The output shaft of a gearmotor has a steel core. One side drives a road wheel; this part is the other, free end. Sizes are in mm from the housing's split plane, outward along the shaft.

- The core's shoulder is at 0.9. Beyond it, the core is 3.0 in diameter and 6.2 long.
- A gear spinning on the core runs against this part's inner face.
- The housing's bearing is a 7.2 hole from 7.1 to 9.4, with a 9 wide thrust face at 7.1. It carries 24 N at up to 120 rpm, greased once.
- A crown gear of 14.2 diameter turns on an axis 11.25 away, between 1.7 and 4.0.
- Outside, the end must be a standard TT shaft: 5.4 over 3.7 flats, tip at 18.5, flats for the last 6.

The maker needs 4,000 a year.

This piece must grip steel, run in a plain plastic hole and carry flats. Moulded acetal does all three without machining.

It presses onto the core up to the shoulder, at 0.9 mm. The bore is 2.96 mm on a 3.0 mm stub, a stretch of 1.3 %, which acetal tolerates. The bore is 6.4 mm deep, so the shoulder seats before the stub bottoms. A hole of about 1.5 mm goes on to the tip; it lets air out during pressing and thins the solid end.

The sleeve beside the crown gear is 6 mm across, widening to 6.2, and clears the gear by about 1 mm. Only beyond the crown's back does it step out to a 9 mm collar, which takes thrust with 0.2 mm of play. The journal is 7.0 mm: 24 / (7 x 2.3) = 1.5 MPa. The mould parts at the collar.

The part in build123d (millimetres):

```python
"""Shaft end. The idle end of the output shaft; the first compound gear runs against its sleeve."""

import functools
import math
from build123d import *

DRAFT = 0.6  # degrees, on the hole to the tip; the bore that grips the core has none
SLOPE = math.tan(math.radians(DRAFT))
SHAFT_D, SHAFT_FLATS, SHAFT_TIP, FLATS_FROM = 5.4, 3.7, 18.5, 12.5
JOURNAL_D = 7.0
JOURNAL_END = 9.7
THRUST_Z = 7.1
LEAD_IN = 0.25
SHAFT_PLAY = 0.2
CORE_Z = (-0.9, 5.1)
CORE_END_D = 3.0
CORE_END_L = 6.2
CORE_PRESS, CORE_BORE_L, TIP_HOLE, SLEEVE_D = 0.04, CORE_END_L + 0.2, 1.5, 6.0
COLLAR_D = 9.0
COLLAR_T = 1.2


def section(*points):
    """A half section (radius, height), to be revolved about z."""
    with BuildSketch(Plane.XZ) as sketch:
        with BuildLine():
            Polyline(*points, close=True)
        make_face()
    return sketch.sketch


def double_d(plane, d, flats):
    """A circle with two flats that face the plane's x."""
    with BuildSketch(plane) as sketch:
        Circle(d / 2)
        Rectangle(flats, d + 1, mode=Mode.INTERSECT)
    return sketch.sketch


@functools.cache
def shaft_stub():
    """Journal and TT shaft end, 5.4 with flats at 3.7."""
    foot = THRUST_Z - SHAFT_PLAY
    with BuildPart() as stub:
        revolve(section((0, foot), (JOURNAL_D / 2, foot), (JOURNAL_D / 2, JOURNAL_END - 0.3), (JOURNAL_D / 2 - 0.3, JOURNAL_END), (SHAFT_D / 2 + 0.1, JOURNAL_END), (SHAFT_D / 2, FLATS_FROM), (0, FLATS_FROM)), Axis.Z)
        extrude(double_d(Plane.XY.offset(FLATS_FROM), SHAFT_D, SHAFT_FLATS), SHAFT_TIP - FLATS_FROM)
        chamfer(stub.faces().sort_by(Axis.Z)[-1].edges(), 0.4)
    return stub.part


def core_bore(foot):
    """Tight on an end of the steel core and deeper than it, with a lead-in; cored on to the tip."""
    r, floor = (CORE_END_D - CORE_PRESS) / 2, foot + CORE_BORE_L
    return section((0, foot), (r + LEAD_IN, foot), (r, foot + LEAD_IN), (r, floor), (TIP_HOLE / 2, floor), (TIP_HOLE / 2 + (SHAFT_TIP - floor) * SLOPE, SHAFT_TIP), (0, SHAFT_TIP))


foot, collar = -CORE_Z[0], THRUST_Z - SHAFT_PLAY
with BuildPart() as end:
    add(shaft_stub())
    revolve(section((0, foot), (SLEEVE_D / 2, foot), (SLEEVE_D / 2 + 0.1, collar - COLLAR_T), (COLLAR_D / 2, collar - COLLAR_T), (COLLAR_D / 2, collar), (0, collar)), Axis.Z)
    revolve(core_bore(foot), Axis.Z, mode=Mode.SUBTRACT)

result = end.part
```
